At each end of a rescue buoy's battery, four cells in a row must be joined and connected to the circuit board below them. The full 108 A passes here, 27 A from each cell. Two per pack make 2,000 a year.

Take the middle of the row, on the plane of the cells' ends, as datum (mm):
- The cells stand 22.5 apart; the part is welded to their ends.
- Plastic lugs, 1.2 high, leave a channel along the row, 5.75 to each side of its middle line.
- On the outer side the channel is open over the middle 34.
- The board lies from 4 to 6 below the datum. Its slot, 31 × 1, runs parallel to the row, 6.45 outside it, and the joint there is soldered.

An insulating film closes the channel 1.2 below the cells' ends. Its edge lies 5.25 outside the row's middle line.

Current sets the sections. I use 0.5 mm copper, thin enough to weld onto a cell and to lie above the film with 0.7 mm to spare.

The strip is 77.5 × 8 mm, which reaches 5 mm past the outer cells' centres and clears the lugs. Only an outer cell's 27 A runs along it, through 4 mm², or 6.8 A/mm². The two inner cells lie directly in front of the tab.

The tab carries all 108 A, so I make it as wide as the gap sensibly allows: 30 mm in 34. Its 15 mm² see 7.2 A/mm². It turns down with an inner radius of one thickness, passes the board's slot and stands 1.5 mm out on the far side for solder.

It is cut flat by laser and bent once. The part is symmetrical, so the same piece serves both ends of the pack.

The model, in build123d:

```python
"""End link. X runs along the row, Y outward; Z = 0 is the strip's underside, 0.5 below the cells' ends."""

from build123d import *

CELL_PITCH = 22.5
CELL_Z = 18
GROUPS = 6
IN_GROUP = 4
CELLS = [((i - (GROUPS - 1) / 2) * CELL_PITCH, (k - (IN_GROUP - 1) / 2) * CELL_PITCH) for i in range(GROUPS) for k in range(IN_GROUP)]
LUG = 11
BMS_Z = 12
LINK_THICK = 0.5
LINK_MARGIN = 5
END_TAB = (30, 62.5)


def flat_piece(outline, thickness, *holes):
    with BuildPart() as piece:
        with BuildSketch():
            add(outline)
            for hole in holes:
                add(hole, mode=Mode.SUBTRACT)
        extrude(amount=thickness)
    return piece.part


def link_outline(size):
    """A link across two groups has a window round each lug between them."""
    with BuildSketch() as outline:
        RectangleRounded(*size, 2)
        if min(size) > CELL_PITCH:
            with GridLocations(0, CELL_PITCH, 1, IN_GROUP - 1):
                RectangleRounded(LUG + 1, LUG + 1, 0.5, mode=Mode.SUBTRACT)
    return outline.sketch


def cell_link(size, tab, reach, drop):
    """A strip on the cells' ends, with a tab that stands reach from its middle along Y and is bent down by drop."""
    root = size[1] / 2 - 1
    with BuildPart() as link:
        add(flat_piece(link_outline(size), LINK_THICK))
        with BuildSketch(Plane.YZ):
            with BuildLine():
                FilletPolyline((root, 0), (reach - LINK_THICK / 2, 0), (reach - LINK_THICK / 2, -drop), radius=LINK_THICK)
                FilletPolyline((root, LINK_THICK), (reach + LINK_THICK / 2, LINK_THICK), (reach + LINK_THICK / 2, -drop), radius=2 * LINK_THICK)
                Line((root, 0), (root, LINK_THICK))
                Line((reach - LINK_THICK / 2, -drop), (reach + LINK_THICK / 2, -drop))
            make_face()
        extrude(amount=tab / 2, both=True)
    return link.part


LINK_LENGTH, LINK_DROP = (IN_GROUP - 1) * CELL_PITCH + 2 * LINK_MARGIN, CELL_Z - LINK_THICK - BMS_Z + 1.5
END_LINK = ((LINK_LENGTH, 2 * LINK_MARGIN - 2), END_TAB[0], END_TAB[1] - CELLS[-1][0], LINK_DROP)

result = cell_link(*END_LINK)
```
